Close the back and sides of a right robotic hand round its metal frame, and carry a separate dome over the electronics. From the wrist axis, x points out of the palm, y toward the index finger and z to the fingertips. The palm shell meets this part at x = 2.8, some 37 mm to each side near the knuckles. A 45 mm wrist collar ends at z = 49. The frame's back face, x = -11, takes M2 screws at y = ±31.3, z = 86 and 122. The dome's edge runs down x = -15 and turns outward to z = 64.5; two 2.2 mm tapping screws come down through its floor (underside z = 129) at x = -21, y = ±12.6. An 8.6 mm button works along x at z = 56.4. Four knuckles, 16.2 mm wide, turn at x = -0.5, y = -28.3, -9.5, 9.3 and 28.1, z = 147 to 152. It sees handling and knocks indoors, no grip loads; 150 a year.

The shell carries no grip, so a 1.7 mm skin in tough resin is enough. Its double curves, inner lugs and knuckle rims would need a mould with slides, which 150 a year does not repay; it is printed upright and painted.

Four lugs, 3.2 mm thick, reach in from the side walls to the frame's face, with 2.4 mm holes for the M2 screws. The dome's screws pull downward, so two blocks under its floor, 5.5 mm thick, take them in 1.7 mm pilot holes.

The neck is bored 45.5 mm to slip over the collar with 0.25 mm all round. The button has a 9.1 mm hole in a raised bezel on a panel 0.4 mm proud. Behind each finger the skin rises into a rim, hollowed to 11.2 mm behind the knuckle's axis so that the finger turns freely; shallow scallops join the rims.

The part in CadQuery (millimetres):

```python
"""Right back shell."""

from math import acos, dist, hypot, sin, tan
import cadquery as cq

CLEARANCE = {1.6: 1.8, 2: 2.4, 2.2: 2.5, 2.5: 2.9, 3: 3.4}
WRIST_D = 45
COLLAR_CEILING = 46
COLLAR_TOP = 49
NECK_R, NECK_EDGE_R, WALL, PALM_X, SPLIT_X = 25.7, 1.6, 1.7, 9.1, 2.8
HAND_ROWS = [
    (45, -25, -23, 10, -17, 21, 28, 22, 16, 22, 14, 1),
    (49, -25, -23.4, 10, -17.5, 23, 29, 22, 18, 21.6, 14, 0.62),
    (56, -24.2, -23.6, 11.5, -18, 26.6, 31.6, 22.2, 21.6, 20.6, 14, 0.1),
    (63, -24.2, -23, 18, -18, 30.4, 34, 21.6, 25.8, 20.2, 13, 0),
    (67.5, -26.6, -23.2, 24, -18.2, 32.4, 35.4, 20.8, 27.8, 19.6, 12, 0),
    (72, -30.2, -26.2, 26, -19.5, 33.6, 36.2, 20.4, 28.4, 16, 11, 0),
    (80, -31.6, -27.8, 27, -21, 34.6, 36.9, 20.6, 28.8, 11.6, 9, 0),
    (88, -32.3, -28.5, 27.6, -21.8, 35, 37.1, 20.6, 29, 9.8, 8, 0),
    (95, -32.8, -29, 28, -22.3, 35.2, 37.2, 14.8, 31.2, PALM_X, 7, 0),
    (103, -33.2, -29.4, 28.3, -22.8, 35.4, 37.2, PALM_X, 33, PALM_X, 7, 0),
    (124, -33.9, -30, 28.8, -23.4, 35.7, 37.3, PALM_X, 33.2, PALM_X, 7, 0),
    (149, -34.2, -30.4, 29, -23.8, 35.9, 37.5, PALM_X, 33.4, PALM_X, 7, 0),
]
DECK = [(-42, 134), (-20.5, 134.8), (-18, 138), (0, 138.8), (19, 139.6), (42, 139.2)]  # top edge, seen from the palm
TROUGH = [(-10, 141), (-16, 135.5, 6), (-23, 135.2, 8), (-38, 149)]  # between knuckles and guard
TROUGH_TILT = 1.7
COWL_ROWS = [(-18, -17, 6, 9.7, 8, 1), (-11, -14.2, 6, 9.55, 6, 1), (-3, -12.1, 6, 9.5, 3.4, 1)]  # limb rows of the rim behind a finger
COWL_OUTLINE = [(-20, -17.5), (3.2, -15.6), (3.2, -7.5), (-6, -7.2, 6), (-20, -3.2)]
SCALLOP_ROWS, SCALLOP_FRONT = [(-16, -15.4, -14.6, 4.6), (-13.5, -13.9, -12.5, 3.6), (-10, -12.7, -11.5, 3), (-5.9, -12, -11.6, 3)], -8  # between two cowls: z, x at its edges and in its middle, half width
DOME_SEAM = [(-15, 155), (-15, 74, 16), (-24, 64.5), (-40, 64.5), (-40, 155)]
VENT_FLOOR = 130.5
DOME_SCREWS = [(-21, -12.6), (-21, 12.6)]
BUTTON_Z = 56.4
BUTTON_D = 8.6
BEZEL_D = 16
BUTTON_PANEL, BUTTON_PANEL_HEIGHT = [(-8.6, 47), (8.6, 47), (10.2, 57, 30), (13.6, 64.4), (-13.6, 64.4), (-10.2, 57, 30)], 0.4
CHASSIS_FRONT = -8
CHASSIS_THICKNESS = 3
CHASSIS_BACK = CHASSIS_FRONT - CHASSIS_THICKNESS
SHELL_SCREWS = [(y, z) for z in (86, 122) for y in (-31.3, 31.3)]
LUG_THICKNESS = 3.2
SPRING_LANE = 5.8
KNUCKLE_X = -0.5
FINGERS = {"little": (-28.3, 146.8, -4), "ring": (-9.5, 150.6, -1.8), "middle": (9.3, 152, 0.8), "index": (28.1, 152, 2.8)}  # y, z, fan
CRANK_PIN = (-5.8, -6.8)
CLAMP_LENGTH = 6
BASE_DEPTH = 15
BASE_WIDTH = 14
BASE_R = 5.5
MOTOR_FACE = -45
POCKET_BOTTOM = -35


def outline(workplane, corners):
    """Draws a closed line from its corners, each sharp or rounded."""
    points, path = [cq.Vector(c[0], c[1]) for c in corners], []
    for k, corner in enumerate(corners):
        at = points[k]
        if len(corner) == 2:
            path.append([at])
            continue
        back, on = (points[k - 1] - at).normalized(), (points[(k + 1) % len(points)] - at).normalized()
        half = acos(back.dot(on)) / 2
        run, rise = corner[2] / tan(half), corner[2] / sin(half) - corner[2]
        path.append([at + back * run, at + (back + on).normalized() * rise, at + on * run])
    end = path[0][0]
    line = workplane.moveTo(end.x, end.y)
    for part in path:
        if (part[0] - end).Length > 1e-6:
            line = line.lineTo(part[0].x, part[0].y)
        if len(part) == 3:
            line = line.threePointArc((part[1].x, part[1].y), (part[2].x, part[2].y))
        end = part[-1]
    return line.close()


def block(x0, x1, y0, y1, z0, z1):
    return cq.Workplane(origin=(x0, y0, z0)).box(x1 - x0, y1 - y0, z1 - z0, centered=False)


def along_x(corners, x0, x1):
    """Extrudes a (y, z) outline."""
    return outline(cq.Workplane("YZ", origin=(x0, 0, 0)), corners).extrude(x1 - x0)


def across(corners, width=120):
    """Extrudes an (x, z) outline evenly to both sides."""
    return outline(cq.Workplane("XZ"), corners).extrude(width / 2, both=True)


def even(rows, count, sizes=4):
    """Rows at even steps, on curves that pass through the given ones without overshoot."""
    steps = [dist(a[:sizes], b[:sizes]) for a, b in zip(rows, rows[1:])]
    rates = [[(v - u) / h for u, v in zip(a, b)] for a, b, h in zip(rows, rows[1:], steps)]
    slopes = [rates[0], *([2 * p * q / (p + q) if p * q > 0 else 0 for p, q in zip(a, b)] for a, b in zip(rates, rates[1:])), rates[-1]]
    out = []
    for i in range(count):
        s, k = i * sum(steps) / (count - 1), 0
        while k < len(steps) - 1 and s > steps[k]:
            s, k = s - steps[k], k + 1
        t, h = s / steps[k], steps[k]
        out.append([(1 + 2 * t) * (1 - t) ** 2 * a + t * (1 - t) ** 2 * h * p + t * t * (3 - 2 * t) * b + t * t * (t - 1) * h * q
                    for a, b, p, q in zip(rows[k], rows[k + 1], slopes[k], slopes[k + 1])])
    return out


def finger_frame(y, z, fan):
    return cq.Location(cq.Vector(KNUCKLE_X, y, z), cq.Vector(1, 0, 0), -fan)


def placed(part, frames):
    """Copies of a part, one in each frame."""
    return cq.Workplane().newObject([part.val().moved(frame) for frame in frames])


def hand_section(row):
    """Control points of the hand's section, from the crown round the little finger's side."""
    z, crown, corner_x, corner_y, crease_x, crease_y, half, heel_x, heel_y, palm_x, palm_r, circle = row
    corners = [(crown, 0, 11), (corner_x, -corner_y, 1.5), (crease_x, -crease_y, 2), (-7, -half, 6), (6, -half + 0.3, 3), (heel_x, -heel_y, 2.5),
               (heel_x, 7, 3), (palm_x, 14, 2.5), (palm_x, half - 0.3, palm_r), (-7, half, 6), (crease_x, crease_y, 2), (corner_x, corner_y, 1.5)]
    points = []
    for k, (x, y, blend) in enumerate(corners):
        at = cq.Vector(x, y, z)
        before, after = (cq.Vector(*corners[j % len(corners)][:2], z) - at for j in (k - 1, k + 1))
        points += [at + before * min(blend / before.Length, 0.62 if k == 8 else 0.34), at, at + after * min(blend / after.Length, 0.55 if k == 8 else 0.34)]
    return [p + (cq.Vector(p.x, p.y, 0).normalized() * (NECK_R + 0.15) - cq.Vector(p.x, p.y, 0)) * circle for p in points]


def smooth_ring(points):
    """The closed, even cubic B-spline of a ring of control points."""
    count = len(points)
    knots = [(points[j - 1] + points[j] * 4 + points[(j + 1) % count]) * (1 / 6) for j in range(count)]
    tangent = (points[2] - points[0]) * 0.5  # where the curve starts and ends
    edge = cq.Edge.makeSpline(knots[1:] + knots[:2], tangents=[tangent, tangent], parameters=[float(j) for j in range(count + 1)], scale=False)
    return cq.Wire.assembleEdges([edge])


def hand_body(grow=0):
    """The hand's skin from neck to knuckle guard, grown or shrunk by a thickness."""
    net = [hand_section(row) for row in even(HAND_ROWS, 36, 1)]
    sections = []
    for i, ring in enumerate(net):
        points = []
        for j, at in enumerate(ring):
            around = (ring[(j + 1) % len(ring)] - at).normalized() + (at - ring[j - 1]).normalized()
            up = net[min(i + 1, len(net) - 1)][j] - net[max(i - 1, 0)][j]
            out = cq.Vector(around.y, -around.x, 0).normalized()
            points.append(at + out * (grow * hypot(1, up.dot(out) / up.z) * 2 / around.Length))
        sections.append(smooth_ring(points))
    return cq.Workplane(obj=cq.Solid.makeLoft(sections))


def knuckle_cowl():
    """The raised rim behind one finger."""
    sections = []
    for z, back, front, half, back_r, front_r in even(COWL_ROWS, 3 * len(COWL_ROWS) - 4):
        corners = [(back, -half, back_r), (front, -half, front_r), (front, half, front_r), (back, half, back_r)]
        sections.append(outline(cq.Workplane(origin=(0, 0, z)), corners).val())
    return cq.Workplane(obj=cq.Solid.makeLoft(sections)).intersect(across(COWL_OUTLINE))


def cowl_scallop():
    """The hollow blend that joins two cowls into one rim."""
    sections = [
        cq.Workplane(origin=(0, 0, z))
        .moveTo(edge, -half)
        .threePointArc((middle, 0), (edge, half))
        .lineTo(SCALLOP_FRONT, half)
        .lineTo(SCALLOP_FRONT, -half)
        .close()
        .val()
        for z, edge, middle, half in SCALLOP_ROWS
    ]
    return cq.Workplane(obj=cq.Solid.makeLoft(sections))


def finger_room():
    """What one finger and its base need inside the shells."""
    front, half = BASE_DEPTH / 2 + 0.3, BASE_WIDTH / 2 + 0.3
    bottom = MOTOR_FACE - CLAMP_LENGTH - 0.3
    base = outline(
        cq.Workplane(origin=(0, 0, bottom)),
        [(-10.6, -half), (front, -half, BASE_R), (front, half, BASE_R), (-10.6, half)],
    ).extrude(-bottom)
    # the pull spring swings out with the crank pin
    lane = cq.Workplane(origin=(0.2 - hypot(*CRANK_PIN), 0, POCKET_BOTTOM)).circle(SPRING_LANE / 2).extrude(-POCKET_BOTTOM)
    return (
        cq.Workplane("XZ")
        .circle(12.5)
        .extrude(16.9 / 2, both=True)
        .cut(block(-20, -11.2, -20, 20, -20, 20))
        .union(base)
        .union(lane)
    )


lug_back, ledge = CHASSIS_BACK - LUG_THICKNESS, VENT_FLOOR - 1.5
neck = HAND_ROWS[0][0]

# the room inside the skin
step_y, step_z = DECK[1]  # a rib under the deck's step
room = (
    hand_body(-WALL)
    .cut(block(-50, 50, -50, 50, 40, COLLAR_CEILING + 0.8))
    .cut(along_x([*[(y, z - WALL) for y, z in DECK], (42, 155), (-42, 155)], CHASSIS_BACK - 0.5, 30))
    .cut(block(CHASSIS_BACK - 0.5, 30, step_y, step_y + 4.5, step_z - WALL - 0.2, 140))
    .cut(block(-40, CHASSIS_BACK - 0.5, -60, 60, ledge, 155))
)

trough = across([*TROUGH, (-38, 160), (-10, 160)]).rotate((0, 0, 135), (1, 0, 135), TROUGH_TILT)
panel = hand_body(BUTTON_PANEL_HEIGHT).intersect(along_x(BUTTON_PANEL, -40, -15))
neck_edge = outline(
    cq.Workplane("XZ"),
    [(NECK_R - 3, neck - 0.2), (NECK_R + 0.3, neck + 0.1, NECK_EDGE_R), (NECK_R + 3.3, neck + 4), (40, neck + 4), (40, neck - 0.2)],
).revolve(360, (0, 0, 0), (0, 1, 0))
bezel = outline(
    cq.Workplane(cq.Plane(origin=(0, 0, BUTTON_Z), xDir=(0, 1, 0), normal=(0, 0, 1))),
    [(0, 21), (BEZEL_D / 2, 21), (BEZEL_D / 2, 23.4), (6.4, 25.8, 1), (5.2, 25.8, 0.5), (4.6, 25), (0, 25)],
).revolve(360, (0, 0, 0), (0, 1, 0))

knuckles = list(FINGERS.values())
finger_frames = [finger_frame(*knuckle) for knuckle in knuckles]
between_frames = [finger_frame(*((a + b) / 2 for a, b in zip(one, other))) for one, other in zip(knuckles, knuckles[1:])]

shell = (
    hand_body()
    .cut(along_x([*DECK, (42, 155), (-42, 155)], -19, 30))
    .union(panel)
    .cut(neck_edge)
    .cut(trough)
    .union(placed(knuckle_cowl(), finger_frames))
    .union(placed(cowl_scallop(), between_frames))
    .union(bezel)
    .cut(room)
    .cut(placed(finger_room(), finger_frames))
    .cut(cq.Workplane(origin=(0, 0, 40)).circle((WRIST_D + 0.5) / 2).extrude(COLLAR_TOP - 39.7))
    .cut(cq.Workplane("YZ", origin=(0, 0, BUTTON_Z)).circle((BUTTON_D + 0.5) / 2).extrude(-30))
    .cut(block(SPLIT_X, 50, -50, 50, 30, 160))
    .cut(across(DOME_SEAM))
)

# lugs for the chassis screws and the dome screws
for y, z in SHELL_SCREWS:
    shell = shell.union(block(lug_back, CHASSIS_BACK, *sorted((y * 0.91, y * 1.14)), z - 3.5, z + 3.5))
for x, y in DOME_SCREWS:
    lug = outline(
        cq.Workplane("XZ", origin=(0, y, 0)),
        [(x - 3, ledge - 5.5), (-12.7, ledge - 5.5), (-12.7, ledge + 1), (-14.8, ledge + 1), (-14.8, ledge), (x - 3, ledge)],
    ).extrude(3, both=True)
    shell = shell.union(lug)
shell = shell.cut(
    cq.Workplane("YZ", origin=(CHASSIS_BACK, 0, 0)).pushPoints(SHELL_SCREWS).circle(CLEARANCE[2] / 2).extrude(-LUG_THICKNESS)
).cut(
    cq.Workplane(origin=(0, 0, ledge)).pushPoints(DOME_SCREWS).circle(1.7 / 2).extrude(-6)
)

result = shell
```
